Five wide-angle cameras stand in a row on a vehicle's roof, which falls 5 degrees toward the side, and they need a weatherproof housing over them. They sit at 113 mm pitch in a front plate of 566 x 62 mm. Behind the plate each has a 32 mm barrel that reaches back 48 mm, with a nut of 37 mm across flats. The plate must come off from outside with a screwdriver. Separate end plates close the housing left and right, and it is joined to the 3 mm aluminium roof for good. Ten a year.

The housing needs a front for the plate, a top, and a back that leads rain down to the roof. Three flats with two bends give that from one sheet, which leaves only the ends and the foot to weld. It is 3 mm 5052-H32, the same kind of metal as the roof, so it welds straight on.

The front is about 89 mm high above the roof and leans back 19 degrees. Its length shrinks toward the top but is still some 573 mm at the plate's upper edge, enough for 566. The top is a 45 mm strip, and the back slopes down to the roof.

One slot of 510 x 46 mm takes all five cameras. A nut is 43 mm over its corners, so it fits the slot's height, and the end cameras clear its ends by 8 mm. The plate overlaps the slot by 8 mm above and below. Two 3.3 mm pilot holes, 270 mm from the middle, take tapping screws.

The screws hold the plate only near its ends, 540 mm apart, so on bare metal driven rain would get in behind it. The plate is therefore bedded in non-hardening sealant: a 5 mm bead all round the slot, within the 8 mm overlap, onto which it is pressed by hand along its whole length. What squeezes out is wiped off. The pilot holes lie outside the bead and open into the housing, so both screws are set in the same sealant. With the screws out, the plate can still be prised off with the screwdriver; it goes back on a fresh bead.

The part in CadQuery (millimetres):

```python
"""Pod shell, drawn where it stands on the vehicle's right side.

x runs forward from the shell's own middle, y to the left from the vehicle's middle, z up from the ground."""

import math
import cadquery as cq

SKIN = 3.04
BEND_R = 4
ROOT_GAP = 0.05
TAPPING_PILOT = 3.3
ROOF_Z = 1584
RIDGE_Y = 400
ROOF_FALL = 5
POD_FOOT = 308
POD_CROWN = 285
POD_SECTION = [(822, 1540), (790, 1635), (745, 1639), (610, 1560)]
PORT_V = 62
PORT_SCREW_X = 270
X = cq.Vector(1, 0, 0)

END_SLOPE = (POD_FOOT - POD_CROWN) / (POD_SECTION[1][1] - POD_SECTION[0][1])


def above_seat(p):
    """Height of a point over the top of the roof skin."""
    fall = math.radians(ROOF_FALL)
    return p.z - (ROOF_Z + SKIN / math.cos(fall) + (p.y + RIDGE_Y) * math.tan(fall))


def on_seat(a, b):
    """The point where the line through a and b meets the roof skin."""
    return a + (b - a) * (above_seat(a) / (above_seat(a) - above_seat(b)))


# The inner face in section, from the outer root over the crown to the inner root
section = [cq.Vector(0, -y, z) for y, z in POD_SECTION]
corners = [on_seat(*section[:2]), section[1], section[2], on_seat(*section[2:])]
lengths = [(b - a).Length for a, b in zip(corners, corners[1:])]
runs = [(b - a).normalized() for a, b in zip(corners, corners[1:])]
turns = [a.getAngle(b) for a, b in zip(runs, runs[1:])]
gaps = [ROOT_GAP, *[BEND_R * math.tan(turn / 2) for turn in turns], ROOT_GAP]


def half_width(k, v):
    """Half the width of flat k at a distance v from its first corner."""
    slope = END_SLOPE * runs[k].z
    foot = POD_FOOT - END_SLOPE * (corners[k].z - POD_SECTION[0][1])
    return foot - slope * v - ROOT_GAP * math.hypot(1, slope)


widths = [
    half_width(0, gaps[0]),
    *[min(half_width(k - 1, lengths[k - 1] - gaps[k]), half_width(k, gaps[k])) for k in (1, 2)],
    half_width(2, lengths[2] - gaps[3]),
]

# Flats
solids = []
for k, run in enumerate(runs):
    low, high = gaps[k], lengths[k] - gaps[k + 1]
    solids.append(
        cq.Workplane(cq.Plane(origin=corners[k], xDir=X, normal=X.cross(run)))
        .polyline([(-widths[k], low), (widths[k], low), (widths[k + 1], high), (-widths[k + 1], high)])
        .close()
        .extrude(SKIN)
    )

# Bends
for k, turn in enumerate(turns, 1):
    run = runs[k - 1]
    solids.append(
        cq.Workplane(cq.Plane(origin=corners[k] - run * gaps[k], xDir=X, normal=run * -1))
        .rect(2 * widths[k], SKIN, centered=(True, False))
        .revolve(math.degrees(turn), (1, -BEND_R), (0, -BEND_R))
    )

shell = solids[0]
for flat_or_bend in (solids[3], solids[1], solids[4], solids[2]):
    shell = shell.union(flat_or_bend, tol=1e-5)

front = cq.Workplane(cq.Plane(origin=section[0], xDir=X, normal=X.cross(runs[0]))).workplane(offset=-1)

# the plate over it and its two screws are set in sealant
port = front.placeSketch(
    cq.Sketch().push([(0, PORT_V)]).rect(510, 46).reset().vertices().fillet(6)
).extrude(SKIN + 2)
screws = (
    front.pushPoints([(x, PORT_V) for x in (-PORT_SCREW_X, PORT_SCREW_X)])
    .circle(TAPPING_PILOT / 2)
    .extrude(SKIN + 2)
)

result = shell.cut(port).cut(screws)
```
